- Shuts the rear of a robot's elbow and carries the tool's air and signal outlets.
- Datum: centre of the round opening, y up.
- Opening: radius 62, with a slot 68 wide running down to y −90.
- Sealing face: radius 82, and 83.6 wide down to a step at y −95.5.
- Five M4 threads at radius 72, at −40, 25, 90, 155 and 220°. A foam seal lies underneath; 1 mm washers, 10 across, set its gap.
- Air union M14 × 1, hexagon 17. Signal socket M16 × 1.5, hexagon 19. Both screw in from outside, reach up to 16 inward, and need room for a spanner.
- A motor fills the opening from y −28 down, about 20 ahead of the face.
- IP54, 0 to 45 °C, 200 a year.

A flat lid with two threaded outlets needs no more than sheet. I take 5052 aluminium, 4 mm thick, laser cut, then tapped and painted. The thickness gives the M14 × 1 union four turns of thread; the socket gets fewer than three, which is enough only because it carries a light cable.

The outline is a disc of 80 mm radius with a tongue 82 mm wide down to −95 mm, so it covers the opening by 18 mm round the top and 5 mm at the tongue's foot.

Both outlets sit in the upper half, 38 mm above the centre, where hose and cable can bend without meeting the motor. They are 32 mm apart, which leaves 11 mm between the corners of their hexagons.

The weak place is the tongue: its foot lies 49 mm below the lowest screws, so only the plate's stiffness presses the foam there. That needs a splash test.

The model, in CadQuery:

```python
"""Rear plate."""

import math
import cadquery as cq

CLEAR = {3: 3.4, 4: 4.5, 5: 5.5, 6: 6.6, 8: 9, 10: 11, 12: 13.5}


def sin(degrees):
    return math.sin(math.radians(degrees))


def cos(degrees):
    return math.cos(math.radians(degrees))


def polar(r, angle, centre=(0, 0)):
    return (centre[0] + r * cos(angle), centre[1] + r * sin(angle))


AIR_UNION, TOOL_SOCKET = 14, 16
REAR_UNION, REAR_SOCKET = (-16, 38), (16, 38)  # middles of the tool's air and signal outlets
REAR_THICK, REAR_R, REAR_HALF, REAR_DROP = 4, 80, 41, 95
REAR_BOLT = 4
REAR_BOLTS = [polar(72, a) for a in (-40, 25, 90, 155, 220)]

foot = (
    cq.Workplane("XY")
    .center(0, -REAR_DROP / 2)
    .rect(2 * REAR_HALF, REAR_DROP)
    .extrude(REAR_THICK)
    .edges("|Z")
    .fillet(4)
)

plate = (
    cq.Workplane("XY")
    .circle(REAR_R)
    .extrude(REAR_THICK)
    .union(foot)
    .faces(">Z")
    .workplane(origin=(0, 0, REAR_THICK))
    .pushPoints(REAR_BOLTS)
    .hole(CLEAR[REAR_BOLT])
    .pushPoints([REAR_UNION])
    .hole(AIR_UNION)
    .pushPoints([REAR_SOCKET])
    .hole(TOOL_SOCKET)
)

result = plate
```
